Two AAA cells lie side by side, head to tail, in a toy's battery tray. This part joins them in series at one end. The datum is the point midway between the cell axes, which are 11 mm apart.

- It touches one cell's positive pip, 3.7 mm across, at +5.5.
- At -5.5 it holds and feeds a coil spring of 0.5 mm wire, 5.5 mm outside, which presses with about 5 N.
- The tray's roof is 5.3 mm above the axes and 1.3 mm thick, with slots 2.12 mm wide over both axes to hold the part.
- Two ribs 4.8 mm apart flank the pip, stand 1.1 mm off the end wall and end 2.4 mm below the axis. A reversed cell must rest on them without contact.
- It carries 0.12 A, and 0.53 A when the motor stalls.
- 50,000 a year.

A flat stamping does all of this. It is 0.3 mm steel strip, formed and blanked in one tool, then nickel plated for clean contact.

The positive side is only 4.6 mm wide, to lie between the ribs. An embossed nub raises it by 0.5 mm, so it stands 0.8 mm off the wall and stays 0.3 mm behind the ribs' faces. A pip reaches it; a reversed cell's flat end doesn't.

The strip between the two sides runs below -2.7 mm, just under the ends of the ribs. On the negative side, 9 mm wide, a drawn collar 0.7 mm high enters the spring's end coil and is spread to crimp it, which spares the builder a loose spring. Two 2.2 mm tabs grip in the roof's slots and stand 1.1 mm above it, enough to bend over.

The model, in build123d:

```python
"""Battery bridge."""

import math
from build123d import *

DRAFT = 0.7
SHALLOW = 3  # faces to this depth need no draft
GRIP = 0.08  # half of this is the spread collar's interference, across, in the spring's coil
CELL_PITCH = 11
PLUS_W = 4.6
KEY_PAST = 2.4
PLATE_T, PLATE_SIZE = 0.3, (9, 10.6)
SPRING_D = 5.5
SPRING_WIRE = 0.5
NUB, COLLAR = (2, 0.5), (SPRING_D - 2 * SPRING_WIRE - PLATE_T + GRIP / 2, 0.7)  # across and high: under a cell's pip, and inside a spring
TAB_W = 2.2
CLIP_LENGTH = 2.4
ADD = Mode.ADD
CUT = Mode.SUBTRACT


def outline(points, inset=0):
    """A polygon of (x, y) or (x, y, corner radius), moved inward by inset."""
    corners = [Vector(*p[:2]) for p in points]
    if sum(a.cross(b).Z for a, b in zip(corners, corners[1:] + corners[:1])) < 0:
        return outline(points[::-1], inset)
    runs = []
    for k, corner in enumerate(corners):
        u, v = (corner - corners[k - 1]).normalized(), (corners[(k + 1) % len(corners)] - corner).normalized()
        turn = math.atan2(u.cross(v).Z, u.dot(v))
        corner += Vector(0, 0, 1).cross(u + v) * (inset / (1 + u.dot(v)))
        r = max(points[k][2] - math.copysign(1, turn) * inset, 0.5 if inset else 0) if len(points[k]) > 2 else 0
        reach = r * math.tan(abs(turn) / 2)
        runs.append([corner - u * reach, corner + (v - u).normalized() * (r / math.cos(turn / 2) - r), corner + v * reach] if r else [corner])
    edges = []
    for run, after in zip(runs, runs[1:] + runs[:1]):
        edges += [Edge.make_three_point_arc(*run)] if len(run) > 1 else []
        edges += [Edge.make_line(run[-1], after[0])] if (run[-1] - after[0]).length > 1e-6 else []
    return Face(Wire(edges))


def disc(at, r):
    return Face(Wire.make_circle(r, Plane((*at, 0))))


def drafted(sketch, z0, z1, draft=None):
    """The sketch extruded from z0 to z1, narrowing toward z1."""
    depth, solids = abs(z1 - z0), []
    draft = DRAFT * (depth > SHALLOW) if draft is None else draft
    for face in sketch.faces():
        face = face if face.normal_at().Z > 0 else -face
        solid = Solid.extrude(face, (0, 0, depth))
        if draft:
            solid = solid.draft([f for f in solid.faces() if abs(f.normal_at().Z) < 0.5], Plane.XY, draft)
        solids.append((solid if z1 > z0 else solid.mirror(Plane.XY)).translate((0, 0, z0)))
    return solids


def pad(sketch, z0, z1, mode=ADD, draft=None, on=Plane.XY):
    add([on.location * solid for solid in drafted(sketch, z0, z1, draft)], mode=mode)


def pocket(sketch, z0, z1, draft=None, on=Plane.XY):
    pad(sketch, z0, z1, CUT, draft, on)


def revolved(profile, at=(0, 0)):
    """A solid of revolution about z through (radius, z) points, closed to the axis."""
    points = [(0, profile[0][1]), *profile, (0, profile[-1][1])]
    return Solid.revolve(Face(Wire.make_polygon([(r, 0, z) for r, z in points])), 360, Axis.Z).translate((*at, 0))


def cell_plate(at, half, tab_length):
    """The corners round the top of a plate at the end of a cell, y up from its axis, with a tab through the tray's top."""
    top = PLATE_SIZE[1] / 2
    tab = [(at + s * TAB_W / 2, top + up * tab_length, 0.5 * up + 0.1) for s, up in ((-1, 0), (-1, 1), (1, 1), (1, 0))]
    return [(at - half, top, 0.8), *tab, (at + half, top, 0.8)]


def closed(corners):
    return [*corners, *((corners[k][0], -PLATE_SIZE[1] / 2, 0.8) for k in (-1, 0))]


BRIDGE = closed([*cell_plate(-CELL_PITCH / 2, PLATE_SIZE[0] / 2, CLIP_LENGTH),
                 *((x, -KEY_PAST - 0.3, 0.3) for x in ((PLATE_SIZE[0] - CELL_PITCH) / 2, (CELL_PITCH - PLUS_W) / 2)),
                 *cell_plate(CELL_PITCH / 2, PLUS_W / 2, CLIP_LENGTH)])


def nub(at):
    """Embosses a plate under a cell's pip."""
    d, high = NUB
    add(revolved([(d / 2 + high, PLATE_T), (d / 2, PLATE_T + high)], at))
    add(revolved([(d / 2 + high, 0), (d / 2, high)], at), mode=CUT)


def collar(at, play):
    """Draws a collar up from a plate. It enters a spring's end coil with play, and a punch then spreads it and rolls its lip over the wire."""
    d, high = COLLAR
    pad(disc(at, (d - play + PLATE_T) / 2), PLATE_T, PLATE_T + high)
    pocket(disc(at, (d - play) / 2), 0, PLATE_T + high)


play = 0  # draws the collar as spread in the spring, 4.54 across; stamp it with a play of 0.4, 4.14 across, to enter the 4.5 coil

with BuildPart() as bridge:
    pad(outline(BRIDGE), 0, PLATE_T)
    collar((-CELL_PITCH / 2, 0), play)
    nub((CELL_PITCH / 2, 0))

result = bridge.part
```
